Datum: floor under the platform's centre; x across, y along, z up.

- Job: body of a small mobile robot. It joins two end walls, which carry the axles, to the deck that carries an arm, and it houses the electrics.
- End walls: 324 mm wide, standing inside it from z = 38, outer faces at y = ±278. Their M5 threads lie at y = ±272: below at x = ±50 and ±110, sideways at z = 65 and 118.
- Deck: underside at z = 145, M5 at x = ±183, y = ±55 and ±145.
- Electrics plate, screwed on from below: M5 at (±148, ±70), (±148, ±200), (±50, ±258). Its equipment, 270 x 470 mm, enters with it.
- Battery tray on each outer side: M5 at y = ±170, z = 67 and 119. A hand must reach in behind it.
- Left side: two M16 necks at y = ±238, z = 108.
- Load: 102 N m from the arm, any direction.
- Dry rooms; 20 a year.

Everything mates with flat faces at right angles, so one bent sheet does the job: a hat section in 3 mm 5052, which bends to an inner radius of 4 mm without cracking. Four bends give floor, walls and two 30 mm lips for the deck. A welded frame would need jigs and straightening.

Tilted sideways, the arm loads each lip with 102 / 0.366 = 279 N.

The floor opening is 276 x 500 mm. It clears the equipment by 3 mm at the sides and 15 mm at the ends, and leaves a rim about 27 mm wide for the plate's screws. Each wall has a 300 x 74 mm opening between the tray's screws, large enough for a hand.

Three millimetres hold under four turns of an M5 thread, so the plate's and trays' holes are 6.4 mm, for pressed-in nuts. All holes are cut flat, before bending.

The model, in CadQuery:

```python
"""Chassis tub."""

import cadquery as cq

SIDES = (-1, 1)
CLEAR = {2.5: 2.9, 3: 3.4, 4: 4.5, 5: 5.5, 6: 6.6, 8: 9}
CLINCH = {3: (4.2, 6.3, 1.5), 5: (6.4, 8.7, 2)}  # self-clinching nuts: hole, body, height


class TUB:
    half_width = 165
    half_length = 278
    floor = 35
    top = 145
    lip = 195
    sheet = 3
    radius = 4


END_PLATE = 12


class HATCH:  # the electrics drop out on a plate
    opening = (276, 500)
    corner = 12


HATCH_SCREWS = [(a * x, b * y) for x, y in ((148, 70), (148, 200), (50, 258)) for a in SIDES for b in SIDES]
TRAY_SCREWS = [(side * 170, z) for side in SIDES for z in (32, 84)]


class SERVICE:  # behind each tray a hand reaches the fuses and plugs
    opening = (300, 74)
    corner = 20
    z = 93


DECK_SCREWS = [(side * 183, y) for side in SIDES for y in (-145, -55, 55, 145)]
PANEL = {"Charge socket": (238, 108, 16), "Antenna": (-238, 108, 16)}

END_Y = TUB.half_length - END_PLATE / 2
END_FLOOR_SCREWS, END_WALL_SCREWS = (-110, -50, 50, 110), (65, 118)


def floor_holes(points, d):
    return cq.Workplane("XY").pushPoints(points).circle(d / 2).extrude(TUB.top + TUB.sheet)


def wall_holes(points, d):
    """Holes through both side walls, at (y, z)."""
    return cq.Workplane("YZ", origin=(-TUB.lip, 0, 0)).pushPoints(points).circle(d / 2).extrude(2 * TUB.lip)


# The section of the bent sheet, with sharp corners
line = [
    (TUB.half_width - TUB.sheet, TUB.floor + TUB.sheet),
    (TUB.half_width - TUB.sheet, TUB.top),
    (TUB.lip, TUB.top),
    (TUB.lip, TUB.top - TUB.sheet),
    (TUB.half_width, TUB.top - TUB.sheet),
    (TUB.half_width, TUB.floor),
]
tub = (
    cq.Workplane("XZ", origin=(0, TUB.half_length, 0))
    .polyline(line + [(-x, z) for x, z in line[::-1]])
    .close()
    .extrude(2 * TUB.half_length)
)

# Inside of the bends, then outside
tub = (
    tub.edges("|Y")
    .filter(lambda e: abs(e.Center().x) < TUB.lip - 1 and TUB.floor + 1 < e.Center().z < TUB.top - 1)
    .fillet(TUB.radius)
)
tub = (
    tub.edges("|Y")
    .filter(lambda e: abs(e.Center().x) < TUB.half_width + 1 and not TUB.floor + 1 < e.Center().z < TUB.top - 1)
    .fillet(TUB.radius + TUB.sheet)
)

hatch = cq.Workplane("XY").rect(*HATCH.opening).extrude(TUB.top).edges("|Z").fillet(HATCH.corner)
service = (
    cq.Workplane("YZ", origin=(-TUB.lip, 0, SERVICE.z))
    .rect(*SERVICE.opening)
    .extrude(2 * TUB.lip)
    .edges("|X")
    .fillet(SERVICE.corner)
)
tub = tub.cut(hatch).cut(service)

tub = (
    tub.cut(floor_holes([(x, side * END_Y) for side in SIDES for x in END_FLOOR_SCREWS], CLEAR[5]))
    .cut(wall_holes([(side * END_Y, z) for side in SIDES for z in END_WALL_SCREWS], CLEAR[5]))
    .cut(wall_holes([(y, TUB.floor + z) for y, z in TRAY_SCREWS], CLINCH[5][0]))
    .cut(floor_holes(HATCH_SCREWS, CLINCH[5][0]))
    .cut(floor_holes(DECK_SCREWS, CLEAR[6]))
)
for y, z, d in PANEL.values():
    tub = tub.cut(cq.Workplane("YZ").center(y, z).circle((d + 0.3) / 2).extrude(-TUB.lip))

result = tub
```
